- Rear half of a standing toy robot's right leg, from hip to sole; the leg does not move.
- Datum: the plane where the front and back halves meet, on the leg's foot line at the top of its stand.
- Stand: a hole 5.7 mm wide and 7.1 mm deep, 12 mm behind the plane. A 2.6 × 8 screw comes up through its 1.5 mm floor.
- Torso: a six-sided hole, 13.2 mm across flats, in a 2.6 mm wall that closes round the leg from front and back. It is centred 74.2 mm up and 14.4 mm toward the robot's middle, and its axis rises inward at 19 degrees.
- Front half: spigots 4.4 mm wide and 1.6 mm high at 69 mm up, and at 29 mm up and 3 mm outward. They take 2.6 × 8 screws.
- Load on the whole leg: 135 N down or 45 N up, when a hand is pulled with 90 N.

This half joins torso, stand and front half, and takes the front half's screws from behind. It is moulded in white ABS with a 1.3 mm wall, and opens toward the joint plane.

At the hip it forms half of a six-sided peg, 13 mm across flats, with a 17.5 mm flange behind the torso's wall. The flats stop the leg from turning, and the flange stops it from pulling out.

The sole is 2 mm thick and carries a peg 5.5 mm thick and 7 mm long with a screw hole, which drops into the stand. Peg and sole point across the mould's opening, so a slide forms them.

Two hollow posts take the front half's spigots and hide the screw heads in 5.6 mm wells. Half of 135 N, over about 45 mm of thigh wall 1.3 mm thick, is about 1.2 MPa, so the thin wall is enough in plain compression. Bending at the hip is to be tested.

CAD program (FreeCAD, mm):

```python
"""Right leg back.

x = 0 is the robot's middle, y = 0 the plane where the halves meet, and z = 0 the floor under the stand; the robot faces -y.
The brief's datum, on top of the stand, lies at (-36, 0, 58). The shape is drawn as a front half on the left, then mirrored to the back and to the right.
"""

import math

import FreeCAD as App
import Part
from FreeCAD import Vector

WALL, LIMB_WALL = 1.5, 1.3
DRAFT = 1.0  # degrees
PLAY = 0.2  # between mouldings that move or drop into each other
LEAD = 0.4  # chamfer that leads a spigot, peg or pin into its seat
LAP = 1.0  # the bodies of a half shell start this far behind its parting
PILOT_D = 2.1
CLEAR_D = 2.9
BOSS_D = 5.5
WELL_D, WELL_BOSS_D = 5.6, 8.0
SPIGOT_D, SPIGOT_H = 4.4, 1.6
SEAT = SPIGOT_H + WALL  # from the joint to the face under the screw's head
RELIEF = 0.7
JOINT_WALL = 2.6  # under the flanges of neck, shoulders and hips
HIP_AT, HIP_TILT = (21.6, 132.2), 19
HIP_AF, HIP_BORE, HIP_FLANGE_D, HIP_WALL = 13.0, 7.5, 17.5, 1.7
THIGH = ((102, 20, 46.5, 14), (113, 18.2, 47.2, 15.2), (121, 17, 47, 15.5), (128, 17, 46.5, 15.3), (136.6, 18, 44.6, 13.8), (142.4, 21.5, 40, 9.8), (144.4, 26, 36, 5), (145, 29.5, 32.8, 1.5))
SHIN = ((70, 22, 49, 14.5), (76.5, 16.8, 52.6, 20), (81, 15.4, 53.6, 21.6), (95, 15, 53.2, 22.6), (106, 16, 51.4, 21.8), (113, 17.3, 49.6, 20.8), (122, 20, 47, 19))
SHIN_FULL, CALF = 0.45, 0.85  # the calf is this much of the shin's depth
KNEE_PEAK, KNEE_SLOPE = (33.5, 119.8), 33
DISC_OVAL = 0.8  # depth to height
DISCS = (((44.5, 91.6), 86), ((24, 91.5), -90))  # foot and direction of the outer and the inner disc
DISC = ((14.8, 0), (14, 9), (13, 10), (11.2, 10.3), (10.8, 11.6), (9.6, 12.5), (1.5, 13.1))  # (radius, height)
SOLE_Z = 58.0
BOOT = ((56, 15.2, 58.6, 38), (62, 14.2, 59.4, 37.6), (68, 15, 58.6, 33.5), (72.5, 16.8, 56.5, 26), (75.5, 19.5, 52, 18.3), (78, 25, 45, 11))
HEEL = (21, 21, 20.5, 19, 15.5, 9)  # depths of the same rows at the back
BOOT_FULL = 0.6
BOOT_STRAP = ((10, 66.5), (17, 66), (19.6, 62.3), (24.5, 68.3), (30, 71), (38, 72), (46, 71), (50.5, 68), (54, 63.3), (56.6, 66.5), (63, 67), (63, 50), (10, 50))
LEG_SCREWS = ((36, 127), (39, 87))
SOLE_X, SOLE_PEG_Y, SOLE_PEG_H, SOLE_WALL = 36.0, -12.0, 7.0, 2.0
WIRE_HOLE_X, WIRE_HOLE_D = 29.0, 8.0


def sin(degrees):
    return math.sin(math.radians(degrees))


def cos(degrees):
    return math.cos(math.radians(degrees))


def tan(degrees):
    return math.tan(math.radians(degrees))


def spaced(rows):
    """The run along the rows' outline up to each of them."""
    run = [0]
    for a, b in zip(rows, rows[1:]):
        run.append(run[-1] + math.hypot(b[0] - a[0], max(abs(v - u) for u, v in zip(a[1:], b[1:]))))
    return run


def smoothed(rows, count):
    """Rows at even steps, on curves that pass through the given ones and never overshoot them."""
    run = spaced(rows)
    rates = [[(v - u) / (t - s) for u, v in zip(a, b)] for a, b, s, t in zip(rows, rows[1:], run, run[1:])]
    slopes = [rates[0], *([2 * p * q / (p + q) if p * q > 0 else 0 for p, q in zip(a, b)] for a, b in zip(rates, rates[1:])), rates[-1]]
    out = []
    for i in range(count):
        s = run[-1] * i / (count - 1)
        k = min(sum(t <= s for t in run), len(rows) - 1) - 1
        h = run[k + 1] - run[k]
        t = (s - run[k]) / h
        out.append([(1 + 2 * t) * (1 - t) ** 2 * a + t * (1 - t) ** 2 * h * p + t * t * (3 - 2 * t) * b + t * t * (t - 1) * h * q
                    for a, b, p, q in zip(rows[k], rows[k + 1], slopes[k], slopes[k + 1])])
    return out


def rolled(rows, inset):
    """The rows that a ball of that radius leaves when it rolls inside them; outside them if the inset is negative."""
    fine, way, out = smoothed(rows, 400), math.copysign(1, inset), []
    for step in range(61):
        s = rows[0][0] + inset + (rows[-1][0] - rows[0][0] - 2 * inset) * (1 - cos(3 * step)) / 2
        near = [(r, math.sqrt(max(inset ** 2 - (r[0] - s) ** 2, 0))) for r in fine if abs(r[0] - s) <= abs(inset) + 1e-6]
        row = (s, *(side * way * min(side * way * r[i] - reach for r, reach in near) for i, side in ((1, -1), (2, 1), (3, 1))))
        if row[2] - row[1] > 2 and row[3] > 1:
            out.append(row)
    return out


def section(s, x0, x1, depth, full):
    """Half an oval in front of the parting. full: 0 an ellipse, 1 a cushion."""
    rise, flat = 0.63 + 0.37 * full, 0.5 + 0.5 * full
    poles = ((1, 0), (0.985, rise), (flat, 1.6 - rise / 2))
    points = [Vector((x0 + x1) / 2 + u * (x1 - x0) / 2, LAP - v * (depth + LAP), s) for u, v in (*poles, *((-u, v) for u, v in poles[::-1]))]
    curve = Part.BezierCurve()
    curve.setPoles(points)
    return Part.Wire([curve.toShape(), Part.LineSegment(points[-1], points[0]).toShape()])


def body(rows, inset=0.0, full=0.0):
    """The front half of a smooth body along z, or the same so much smaller all round."""
    count = min(max(round(spaced(rows)[-1] / 3), 9), 22)
    sections = [section(*row, full) for row in smoothed(rolled(rows, inset) if inset else rows, count)]
    return Part.makeLoft(sections, True, False, False, 8)


def plane(point, normal):
    """The placement that turns z along the normal."""
    normal = Vector(normal).normalize()
    return App.Placement(Vector(point), App.Rotation(Vector(0, 1, 0), Vector(1, 0, 0), normal, "ZXY"))


def face_at(x, z, direction, inset=0.0, draft=DRAFT):
    """A flat face of a front shell through (x, z) that looks along direction (degrees from +x toward +z), with its draft."""
    normal = Vector(cos(direction) * cos(draft), -sin(draft), sin(direction) * cos(draft))
    return plane(Vector(x, 0, z) - normal * inset, normal)


def trimmed(shape, *planes):
    """What lies behind all of these planes."""
    for place in planes:
        beyond = Part.makeBox(400, 400, 400, Vector(-200, -200, 0))
        shape = shape.cut(beyond.transformed(place.toMatrix()))
    return shape


def outline(points, y, inset=0.0, rounded=False):
    """A clockwise polygon in (x, z), drawn at y and so far inside its points, with sharp or rounded inner corners."""
    points = [Vector(x, y, z) for x, z in points]
    corners = []
    for a, b, c in zip([points[-1]] + points, points, points[1:] + [points[0]]):
        u, v = (b - a).normalize(), (c - b).normalize()
        m, n = Vector(u.z, 0, -u.x), Vector(v.z, 0, -v.x)
        if rounded and m.cross(n).y < 0:
            corners.append([b + m * inset, b + (m + n).normalize() * inset, b + n * inset])
        else:
            corners.append([b + (m + n) * (inset / (1 + m.dot(n)))])
    edges = []
    for corner, following in zip(corners, corners[1:] + [corners[0]]):
        if len(corner) == 3:
            edges.append(Part.Arc(*corner).toShape())
        edges.append(Part.LineSegment(corner[-1], following[0]).toShape())
    return Part.Wire(edges)


def raised(rows, height, points, inset=0.0, full=0.0, taper=0.7):
    """A plate that follows a body and stands so high above it."""
    y0, y1 = 2 * LAP, -45.0
    rounded = inset > 0
    ends = [outline(points, y0, inset, rounded), outline(points, y1, inset + (y0 - y1) * tan(taper), rounded)]
    return body(rows, -height, full).common(Part.makeLoft(ends, True, True))


def cone(start, way, d0, d1, length):
    return Part.makeCone(d0 / 2, d1 / 2, length).transformed(plane(start, way).toMatrix())


def post(start, end, d, taper=0.6):
    """A round post or core pin that is d across at start and widens toward end by its draft."""
    way = Vector(end) - Vector(start)
    if taper:
        return cone(start, way, d, d + 2 * way.Length * tan(taper), way.Length)
    return Part.makeCylinder(d / 2, way.Length).transformed(plane(start, way).toMatrix())


def spigot(foot, tip, d, lead=LEAD, taper=0.0):
    """A round peg with a chamfered tip."""
    way = (Vector(tip) - Vector(foot)).normalize()
    neck = Vector(tip) - way * lead
    return post(neck, foot, d, taper).fuse(cone(neck, way, d, d - 1.5 * lead, lead))


def lead_in(mouth, way, d, lead=LEAD):
    """What the chamfer takes from the mouth of a hole that runs this way."""
    return cone(mouth, way, d + 2 * lead, d - 0.2, lead + 0.1)


def pilot(mouth, end, d=PILOT_D):
    """The cored hole for a screw: a little over d at its mouth, and narrowing by its draft."""
    return post(mouth, end, d + 0.06, -0.55)


def pod(profile, inset, oval=1.0):
    """The front half of a stepped disc on z = 0 from its (radius, height) corners, or the room in it."""
    if inset:
        (foot, _), (rim, top), (tip, crown) = profile[0], profile[2], profile[-1]
        profile = ((foot - inset, 0), (rim - inset / 2, top - inset), (tip, crown - inset - 0.5))
    return Part.makeLoft([section(z, -r, r, oval * r, 0) for r, z in profile], True, True)


PARTING = plane((0, 0, 0), (0, 1, 0))  # a front shell lies behind this plane
CALF_ROWS = tuple((*row[:3], row[3] * CALF) for row in SHIN)
HEEL_ROWS = tuple((*row[:3], depth) for row, depth in zip(BOOT, HEEL))


def leg_form(inset=0.0):
    leg = trimmed(body(CALF_ROWS, inset, SHIN_FULL), *(face_at(*KNEE_PEAK, 90 + s * KNEE_SLOPE, inset, 2) for s in (1, -1)))
    leg = leg.fuse(trimmed(body(THIGH, inset, 0.2), face_at(*HIP_AT, 180 - HIP_TILT, PLAY + inset * HIP_WALL / LIMB_WALL)))
    for (x, z), direction in DISCS:
        place = App.Placement(Vector(x, 0, z), App.Rotation(Vector(0, 1, 0), direction))
        leg = leg.fuse(pod(DISC, inset, DISC_OVAL).transformed(place.toMatrix()))
    leg = leg.fuse(body(HEEL_ROWS, inset, BOOT_FULL))
    if inset:
        leg = leg.fuse(raised(HEEL_ROWS, RELIEF - inset, BOOT_STRAP, inset, BOOT_FULL))
        leg = trimmed(leg, face_at(0, SOLE_Z, -90, SOLE_WALL))
    return leg


def leg_skin():
    leg = leg_form().fuse(raised(HEEL_ROWS, RELIEF, BOOT_STRAP, 0.0, BOOT_FULL))
    return trimmed(leg, plane((0, 0, SOLE_Z), (0, 0, -1)), PARTING)


PEG_L = JOINT_WALL + PLAY + WALL
HIP_DIRECTION = 180 - HIP_TILT


def on_peg(depth):
    """The point on the hip peg's axis so deep in the torso."""
    return Vector(HIP_AT[0], 0, HIP_AT[1]) + Vector(cos(HIP_DIRECTION), 0, sin(HIP_DIRECTION)) * depth


def peg_shank(start, end):
    """Six-sided where it is keyed."""
    across = Vector(-sin(HIP_DIRECTION), 0, cos(HIP_DIRECTION))
    radius = HIP_AF / 2 / cos(30)
    corners = [on_peg(start) + across * (radius * cos(60 * i)) + Vector(0, radius * sin(60 * i), 0) for i in range(6)]
    return Part.Face(Part.makePolygon(corners + [corners[0]])).extrude(on_peg(end) - on_peg(start))


def peg_rod(d, start, end):
    return post(on_peg(start), on_peg(end), d, 0)


def peg():
    """The front half of a flanged peg that the torso's halves trap."""
    flange = trimmed(peg_rod(HIP_FLANGE_D, 0, 2 * PEG_L),
                     face_at(*HIP_AT, HIP_DIRECTION, -PEG_L), face_at(*HIP_AT, HIP_DIRECTION + 180, PEG_L - WALL))
    return trimmed(peg_shank(-1, PEG_L - 0.5).fuse(flange), PARTING)


def peg_bore():
    return peg_rod(HIP_BORE, -2 * WALL, PEG_L + 1)


def inward(places, d, y):
    """Posts that stand out from a front half's wall as far as y."""
    return [post((x, y, z), (x, -45, z), d) for x, z in places]


def spigot_seat(at, way, play=PLAY):
    """The seat for a spigot in a face at this place, with its lead-in and the screw's hole."""
    at, way = Vector(at), Vector(way)
    return [post(at, at + way * (SPIGOT_H + 0.1), SPIGOT_D + play, 0), lead_in(at, way, SPIGOT_D + play), post(at, at + way * (2 * SEAT), CLEAR_D, 0)]


def screw_well(at, way, length=45.0):
    """The hole through a hollow post whose end lies at this place: the spigot's seat, and the well for the screw's head."""
    at, way = Vector(at), Vector(way)
    return [*spigot_seat(at, way), post(at + way * SEAT, at + way * length, WELL_D, 0.6)]


def back_shell(skin, room, screws):
    """A back half, still facing forward, with its screw wells."""
    shell = skin.cut(room.cut(inward(screws, WELL_BOSS_D, 0)))
    for x, z in screws:
        for hole in screw_well((x, 0, z), (0, -1, 0)):
            shell = shell.cut(hole)
    return shell


def leg_half():
    foot = SOLE_Z - SOLE_PEG_H
    leg = back_shell(leg_skin(), leg_form(LIMB_WALL), LEG_SCREWS)
    leg = leg.fuse(peg())
    leg = leg.cut(peg_bore())
    leg = leg.cut(post((WIRE_HOLE_X, 0, SOLE_Z - 1), (WIRE_HOLE_X, 0, SOLE_Z + 2 * WALL), WIRE_HOLE_D, 0))
    leg = leg.fuse(spigot((SOLE_X, SOLE_PEG_Y, SOLE_Z), (SOLE_X, SOLE_PEG_Y, foot), BOSS_D, 2 * LEAD, 0.6))
    leg = leg.cut(pilot((SOLE_X, SOLE_PEG_Y, foot), (SOLE_X, SOLE_PEG_Y, SOLE_Z + 0.3)))
    return leg.removeSplitter().mirror(Vector(0, 0, 0), Vector(0, 1, 0))


result = leg_half().mirror(Vector(0, 0, 0), Vector(1, 0, 0))
Part.show(result)
```
